- Outer shell of the right leg of a ride-on toy. With an inner shell it carries half the rider.
- Datum: hip axis on the leg's seam plane; x rearward, z up, mm.
- Hip: an M8 through-bolt in a 12 diameter steel tube. Its 24 x 2 washer must seat 4 past the seam, toward the body. The inner shell has a 17 diameter sleeve that starts 7 past the seam.
- Seam: the inner shell has wells for 4.2 screws at (56, −53), (14.5, −50), (−42, −14) and (−8, 56), and for a 2.9 screw at (−52, 40).
- Foot: top at z −120, sides 33 from the seam. Two lugs, 4 thick and centred on the seam, have 4.6 holes at (11, −90) and (63, −90). Cross keys, 6 high, at x −2.5 and 77 reach 27.8 from the seam.
- Trim discs: 43 diameter at (0, 0), (56, −53) and (37, −109); hooks catch 3.1 below the seat.
- Load on the leg: 375 N down, 65 behind the hip.
- Knocks at −10 °C.
- 30,000 a year.

The rider's load acts behind the hip, so the leg must carry 375 × 0.065 = 24 N m as well as the weight. I use impact-grade PP with 3 mm walls, injection moulded.

The washer sits in a deep cup that reaches 7 mm past the seam and stands on the inner shell's sleeve. Its 3 mm floor puts the washer exactly 4 mm past the seam, and the bolt's force goes through the sleeves instead of bending the thigh. Ribs tie the cup to the thigh's walls.

Two ribs, about 2 mm thick, run from the ankle into the thigh with their edges at the seam, so the narrow shin isn't left to its skin. At the ankle, bosses clamp the foot's lugs, and the side wall closes over the ends of the cross keys.

The screws enter from the inner side. The three disc recesses have 3 mm floors, which the hooks grip with 0.1 mm of play. The hip disc hides the bolt.

CAD program (CadQuery, mm):

```python
"""Leg right outer. The hip axis is at (420, 200); x runs rearward, y is the brief's z, and the seam is z = 0.
The shell is drawn with its outside toward +z and mirrored at the end, so that +z then points to the body."""

import math
import cadquery as cq

STRONG_WALL = 3.0
DRAFT, EDGE, PLAY = 2.5, 1.2, 0.3
LINE_W, LINE_DEEP = 1.6, 0.6  # the panel lines in the armour
BIG, SMALL = (3.2, 8.0), (2.2, 5.8)  # pilot and boss diameters
DISC_D = 43
SOCKET_RIM = 4.2
HOOK_W = 8
HIP_HOOKS = 65
KNEE_HOOKS = 60
SPACER_D = 12
WASHER_D = 24
HIP, KNEE, ANKLE = (420, 200), (476, 147), (457, 91)
HIP_SEAT, KNEE_SEAT, ANKLE_SEAT = 37, 24, 37.5
THIGH = ((357, 193), (372, 169), (402, 153), (432, 157), (454, 175), (465, 200), (462, 226), (448, 248), (425, 262), (395, 258), (369, 232))
SHIELD = ((352, 188), (348, 210), (355, 243), (368, 267), (383, 278), (392, 264), (392, 238), (382, 210), (366, 190))
SHIELD_RIM = ((349, 186), (365, 198), (378, 218), (385, 244), (385, 266), (380, 283))
SHIELD_BARS = tuple(((344, z + 2), (368 + 2 * k, z - 5)) for k, z in enumerate(range(216, 244, 8)))
PLATE = ((379, 255), (391, 264), (410, 271), (429, 283), (436, 266), (429, 247), (408, 238), (386, 240))
PLATE_RIM = ((388, 243), (408, 242), (424, 250), (431, 266), (429, 284))
PLATE_ZIGZAG = ((391, 252), (395, 258), (399, 255), (403, 261), (407, 258), (412, 264))
THIGH_VENTS, THIGH_VENT_R = (8, 34, 60), 33  # angles and radius about the hip
THIGH_RIDGE = ((428, 247), (440, 241), (452, 227), (459, 205), (456, 187))
TASSET_SCALE = ((371, 186), (382, 198), (393, 193), (400, 180), (388, 178))
TASSET_LINES = (((366, 185), (382, 171), (404, 158)), ((386, 168.6), (389, 174)), ((399, 161), (402, 166)))
SHIN_RIDGE = ((432, 165), (446, 152))
LEG = dict(
    tasset=((356, 188, 14), (377, 168, 21), (402, 151, 22), (436, 163, 28), (396, 171, 34), (387, 194, 34), (372, 203, 23)),
    shin=((406, 156, 15), (406, 167, 15), (418, 134, 19), (428, 127, 19), (464, 127, 21), (456, 134, 24), (470, 168, 21), (456, 173, 24), (430, 177, 25)),
    spur=((460, 180, 14), (505, 192, 7), (512, 178, 16), (498, 164, 21), (470, 162, 25), (450, 165, 22)),
)
ANKLE_BLOCK = ((421, 139, 8), (426, 139, 21), (401, 76, 15), (408, 76, 31), (407, 100, 15), (495, 118, 18), (502, 92, 29), (502, 76, 31), (484, 138, 18), (434, 114, 32), (484, 114, 32))
ANKLE_PLATE = ((414, 76, 37), (423, 63, 37.5), (436, 55, 37.5), (453, 52, 37.5), (469, 55, 37.5), (483, 63, 37.5), (498, 87, 36), (492, 113, 31), (434, 115, 32), (441, 111, 37.5), (480, 110, 37.5), (490, 86, 37.5))
FOOT_TOP, FOOT_HALF, LUG_T = 80, 33, 4
ANKLE_SCREWS = ((431, 110), (483, 110))
SHIN_RIBS = (((427, 126), (422, 183)), ((446, 124), (441, 208)))  # both shells' ribs meet, and run unbroken from the ankle into the thigh
LEG_FIXES = (*((at, BIG, LUG_T) for at in ANKLE_SCREWS), (KNEE, BIG, 0), ((434.5, 150), BIG, 0), ((378, 186), BIG, 0), ((412, 256), BIG, 0), ((368, 240), SMALL, 0))
FLOOR, SKY, FAR = -7, 400, 1500


def tan(angle):
    return math.tan(math.radians(angle))


def polar(radius, angle, about=(0, 0)):
    return about[0] + radius * math.cos(math.radians(angle)), about[1] + radius * math.sin(math.radians(angle))


def dot(a, b):
    return a[0] * b[0] + a[1] * b[1] + a[2] * b[2]


def minus(a, b):
    return a[0] - b[0], a[1] - b[1], a[2] - b[2]


def cross(a, b):
    return a[1] * b[2] - a[2] * b[1], a[2] * b[0] - a[0] * b[2], a[0] * b[1] - a[1] * b[0]


def unit(a):
    length = math.sqrt(dot(a, a))
    return a[0] / length, a[1] / length, a[2] / length


def combinations(items, count):
    """Every choice of `count` items, in their order."""
    if count == 0:
        return [()]
    return [(item, *rest) for k, item in enumerate(items) for rest in combinations(items[k + 1:], count - 1)]


def group(shapes):
    """The solids of several shapes on one workplane."""
    return cq.Workplane().newObject(list(shapes)).solids()


def solid_of(loops):
    faces = [cq.Face.makeFromWires(cq.Wire.makePolygon([cq.Vector(*p) for p in loop], close=True)) for loop in loops]
    return cq.Solid.makeSolid(cq.Shell.makeShell(faces))


def trimmed(planes):
    """The face that is left of each plane (normal, distance) when all the others have trimmed it."""
    loops = {}
    for n, d in planes:
        u = unit(cross(n, (1, 0, 0) if abs(n[0]) < 0.8 else (0, 1, 0)))
        v = cross(n, u)
        loop = [tuple(n[k] * d + 2 * FAR * (a * u[k] + b * v[k]) for k in range(3)) for a, b in ((1, 1), (-1, 1), (-1, -1), (1, -1))]
        for m, e in planes:
            if (m, e) != (n, d):
                kept = []
                for p, q in zip(loop, loop[1:] + loop[:1]):
                    s, t = dot(m, p) - e, dot(m, q) - e
                    kept += [p] * (s <= 0)
                    if s * t < 0:
                        kept.append(tuple(a + (b - a) * s / (s - t) for a, b in zip(p, q)))
                loop = kept
        loop = [p for p, q in zip(loop, loop[1:] + loop[:1]) if math.dist(p, q) > 1e-7]
        if len(loop) > 2:
            loops[n, d] = loop
    return loops


def facet_planes(corners, draft):
    """The facets that span the corners, and drafted sides that fall from their outline."""
    normals = []
    for a, b, c in combinations(corners, 3):
        n = cross(minus(b, a), minus(c, a))
        if abs(n[2]) > 1e-6:
            n = unit(n if n[2] > 0 else (-n[0], -n[1], -n[2]))
            if n[2] > 1.5 * tan(draft) and all(dot(n, minus(p, a)) < 1e-6 for p in corners):
                normals.append((-math.sqrt(dot(*[cross(minus(b, a), minus(c, a))] * 2)), n))
    normals = [n for _, n in sorted(normals)]
    for a, b in combinations(corners, 2):
        for way in (1, -1) * (a[:2] != b[:2]):
            out = unit((way * (b[1] - a[1]), way * (a[0] - b[0]), 0))
            if all(dot(out, minus(p, a)) < 1e-6 for p in corners):
                normals.append(unit((out[0], out[1], tan(draft))))
    kept = []
    for n in normals:
        if all(dot(n, m) < math.cos(math.radians(4)) for m in kept):
            kept.append(n)
    return [(n, max(dot(n, p) for p in corners)) for n in kept]


def facets(corners, wall=0, edge=EDGE, draft=DRAFT, floor=FLOOR):
    """An armour block: flat facets over its corners, drafted sides down to the floor, and its outer edges broken."""
    planes = [(n, d - wall) for n, d in facet_planes(corners, draft)]
    base = [((0, 0, -1), -floor)]
    if edge and wall <= 0:
        loops = trimmed(planes + base)
        for a, b in combinations([p for p in planes if p in loops], 2):
            shared = [p for p in loops[a] if abs(dot(b[0], p) - b[1]) < 1e-6]
            if len(shared) == 2 and math.dist(*shared) > 4 * edge and dot(a[0], b[0]) < math.cos(math.radians(24)):
                n = unit(tuple(u + v for u, v in zip(a[0], b[0])))
                planes.append((n, dot(n, shared[0]) - edge * math.sqrt(1 - dot(n, a[0]) ** 2)))
    return solid_of(trimmed(planes + base).values())


def inset(outline, by):
    """An outline with its sides moved inward."""
    way = math.copysign(1, sum(p[0] * q[1] - q[0] * p[1] for p, q in zip(outline, [*outline[1:], outline[0]])))
    moved = []
    for o, p, q in zip([outline[-1], *outline], outline, [*outline[1:], outline[0]]):
        a, b = unit((o[1] - p[1], p[0] - o[0], 0)), unit((p[1] - q[1], q[0] - p[0], 0))
        moved.append(tuple(p[k] + way * by * (a[k] + b[k]) / (1 + dot(a, b)) for k in (0, 1)))
    return moved


def slab(outline, z0, z1, draft=0, wall=0):
    """An outline at z0, drawn to z1; with draft it narrows on the way."""
    rings = [[(*p, z) for p in inset(outline, wall + abs(z - z0) * tan(draft))] for z in (z0, z1)]
    sides = [[rings[0][k - 1], rings[0][k], rings[1][k], rings[1][k - 1]] for k in range(len(outline))]
    return solid_of([*rings, *sides])


def rect(x0, x1, y0, y1):
    return (x0, y0), (x1, y0), (x1, y1), (x0, y1)


def strip(a, b, width):
    """The outline of a rib from a to b."""
    n = unit((a[1] - b[1], b[0] - a[0], 0))
    return tuple((p[0] + s * n[0] * width / 2, p[1] + s * n[1] * width / 2) for p, s in ((a, 1), (a, -1), (b, -1), (b, 1)))


def stroke(line, width):
    """The outline of a stroke along a broken line."""
    normals = [unit((a[1] - b[1], b[0] - a[0], 0)) for a, b in zip(line, line[1:])]
    mitres = [[(a[k] + b[k]) / (1 + dot(a, b)) * width / 2 for k in (0, 1)] for a, b in zip([normals[0], *normals], [*normals, normals[-1]])]
    return (*((p[0] + m[0], p[1] + m[1]) for p, m in zip(line, mitres)), *((p[0] - m[0], p[1] - m[1]) for p, m in zip(line[::-1], mitres[::-1])))


def band(line, width):
    """A curved band that tapers to its ends, drawn up from just over the floor."""
    curve = cq.Edge.makeSpline([cq.Vector(*p, FLOOR + 2) for p in line])
    left, right = [], []
    for k in range(7):
        p, t = curve.positionAt(k / 6), curve.tangentAt(k / 6)
        n = cq.Vector(-t.y, t.x, 0) * (width / 2 * (0.45 + 0.55 * math.sin(math.pi * k / 6)))
        left.append(p + n)
        right.append(p - n)
    outline = cq.Wire.assembleEdges(
        [
            cq.Edge.makeSpline(left),
            cq.Edge.makeLine(left[-1], right[-1]),
            cq.Edge.makeSpline(right[::-1]),
            cq.Edge.makeLine(right[0], left[0]),
        ]
    )
    return cq.Solid.extrudeLinear(cq.Face.makeFromWires(outline), cq.Vector(0, 0, 60))


def post(at, d, z0, z1, draft=0):
    """A round boss, pin or hole, d across at z0; with draft it narrows toward z1."""
    plane = cq.Plane((*at, z0), (1, 0, 0), (0, 0, 1 if z1 > z0 else -1))
    length = abs(z1 - z0)
    solid = cq.Solid.makeCone(d / 2, d / 2 - length * tan(draft), length) if draft else cq.Solid.makeCylinder(d / 2, length)
    return solid.moved(plane.location)


def dome(outline, apex, top, wall=0, full=2.4, flat=0.12, floor=FLOOR):
    """A smooth cushion over a rounded outline, highest over its apex. full: 2 is an ellipse, more is squarer."""
    ring = cq.Edge.makeSpline([cq.Vector(*p, 0) for p in outline], periodic=True)
    points = inset([ring.positionAt(k / 24).toTuple()[:2] for k in range(24)], wall)
    wires = []
    for k in range(9):
        turn = math.pi / 2 * k / 8
        reach = (abs(math.cos(turn)) ** full + math.sin(turn) ** full) ** (-1 / full)
        rise = math.sin(turn) * reach
        size = flat + (1 - flat) * (math.cos(turn) * reach * (1 - 0.07 * rise))
        z = floor + (top - wall - floor) * (0.97 * rise + 0.03 * k / 8)
        section = [cq.Vector(apex[0] + (x - apex[0]) * size, apex[1] + (y - apex[1]) * size, z) for x, y in points]
        wires.append(cq.Wire.assembleEdges([cq.Edge.makeSpline(section, periodic=True, parameters=list(range(25)))]))
    return cq.Solid.makeLoft(wires)


def level(z=0):
    """The core's side of a flat parting."""
    return cq.Solid.makeBox(2 * FAR, 2 * FAR, SKY, cq.Vector(-FAR, -FAR, z - SKY))


def height(shape, at):
    """How high a shape is over a point."""
    line = cq.Edge.makeLine(cq.Vector(*at, FLOOR - 10), cq.Vector(*at, SKY))
    return max(v.Z for v in line.intersect(shape).Vertices())


def screw_boss(room, at, screw, end):
    """A boss that reaches from the wall to `end`, and its pilot hole."""
    pilot, boss = screw
    roof = min(height(room, polar(pilot / 2, a, at)) for a in (10, 130, 250))
    return post(at, boss, end, roof + 25, -0.6), post(at, pilot + 0.1, end - 1, min(roof, end + 10.5 * pilot), 0.55)


def socket(at, d, seat, wall):
    """The raised ring round a disc, and the recess that the disc lies in."""
    return post(at, d + 2 * SOCKET_RIM - 2 * wall, seat + 4.5 - wall, FLOOR, -DRAFT), post(at, d + 2 * PLAY + 2 * wall, seat - wall, seat + 30, -1)


def hook_slots(at, d, seat, turn=0):
    ring = post((0, 0), d + PLAY, seat - 4, seat + 1).cut(post((0, 0), d - 5.5, seat - 5, seat + 2))
    slots = ring.intersect(slab(rect(-d, d, -HOOK_W / 2 - PLAY, HOOK_W / 2 + PLAY), seat - 5, seat + 2))
    return slots.moved(cq.Location(cq.Vector(*at, 0), cq.Vector(0, 0, 1), turn))


def rib(a, b, z0, z1, thick):
    """A rib whose free edge is at z0."""
    return slab(strip(a, b, thick - 0.4), z0, z1, -0.55)


HIP_FLOOR, HIP_WELL = -4, WASHER_D + 1.5
HIP_CUP = STRONG_WALL - HIP_FLOOR


def leg_shape(wall):
    thigh = lambda wall: dome(THIGH, (420, 203), 37, wall, 2.6, 0.3)
    shield = lambda wall: dome(SHIELD, (382, 236), 31, wall, 2.6)
    plate = lambda wall: dome(PLATE, (410, 250), 32, wall, 2.6)
    sockets = [socket(at, DISC_D, seat, wall) for at, seat in ((HIP, HIP_SEAT), (KNEE, KNEE_SEAT), (ANKLE, ANKLE_SEAT))]

    shape = cq.Workplane(obj=thigh(wall)).union(group([shield(wall), plate(wall)]))
    if not wall:
        shape = shape.union(group([band(SHIELD_RIM, 6).intersect(shield(-1.2)), band(PLATE_RIM, 4.5).intersect(plate(-1.2))]))
        shape = shape.union(group(slab(strip(*line, 2.6), FLOOR + 2, 60).intersect(shield(-1.2)) for line in SHIELD_BARS))
        shape = shape.union(group(slab(strip(polar(THIGH_VENT_R, a - 8, HIP), polar(THIGH_VENT_R, a + 8, HIP), 5), 8, 60).intersect(thigh(-0.9)) for a in THIGH_VENTS))
        shape = shape.union(
            group(
                [
                    band(THIGH_RIDGE, 3.5).intersect(thigh(-0.9)),
                    slab(stroke(PLATE_ZIGZAG, LINE_W), 4, 60).intersect(plate(-0.8)),
                    slab(strip(*SHIN_RIDGE, 3), 8, 60).intersect(facets(LEG["shin"], -1.2)),
                ]
            )
        )
    shape = shape.union(group([*(facets(corners, wall) for corners in LEG.values()), facets(ANKLE_BLOCK, wall)]))
    if not wall:
        shape = shape.cut(group(slab(stroke(line, LINE_W), 8, 60).cut(facets(LEG["tasset"], LINE_DEEP)).cut(thigh(0)) for line in TASSET_LINES))
    scales = [slab(TASSET_SCALE, 8, 60, 0, wall / 3).intersect(proud) for proud in (thigh(wall - 1), facets(LEG["tasset"], wall - 1, 0))]
    return (
        shape.union(group([facets(ANKLE_PLATE, wall), *scales]))
        .union(group(ring for ring, _ in sockets))
        .cut(group(recess for _, recess in sockets))
    )


def cup(top):
    return post(HIP, HIP_WELL + 5.5, -HIP_CUP, top, -0.6)


inside = leg_shape(STRONG_WALL)
screws = [screw_boss(inside.val(), at, screw, tab / 2) for at, screw, tab in LEG_FIXES]

room = (
    inside
    .union(slab(rect(380, 520, 30, FOOT_TOP), FLOOR, FOOT_HALF + 1.5, 0.55, (FLOOR - FOOT_HALF + 5) * tan(0.55)))  # the ankle sits on the foot
    .cut(group([*(boss for boss, _ in screws), cup(60)]))
    .cut(group([rib(HIP, polar(75, a, HIP), HIP_CUP, 60, 2) for a in (20, 98, 198)] + [rib(*line, 0, 60, 2.2) for line in SHIN_RIBS]))
    .cut(group([rib(HIP, SHIN_RIBS[0][1], HIP_CUP, 60, 2.2), *(rib((x, z), (x - 4, z + 16), LUG_T / 2 + 0.5, 60, 2) for x, z in ANKLE_SCREWS)]))  # ties for the hip's and the ankle's bosses
    .union(group(pilot for _, pilot in screws))
)

holes = [
    post(HIP, HIP_WELL, HIP_FLOOR, 45, -0.6),
    post(HIP, SPACER_D + PLAY, -HIP_CUP - 0.5, 0),
    hook_slots(HIP, DISC_D, HIP_SEAT, HIP_HOOKS),
    hook_slots(KNEE, DISC_D, KNEE_SEAT, KNEE_HOOKS),
    hook_slots(ANKLE, DISC_D, ANKLE_SEAT),
]

result = (
    leg_shape(0)
    .cut(level())
    .cut(room.solids())
    .union(cup(0.5))
    .cut(group(holes))
    .mirror("XY")
)
```
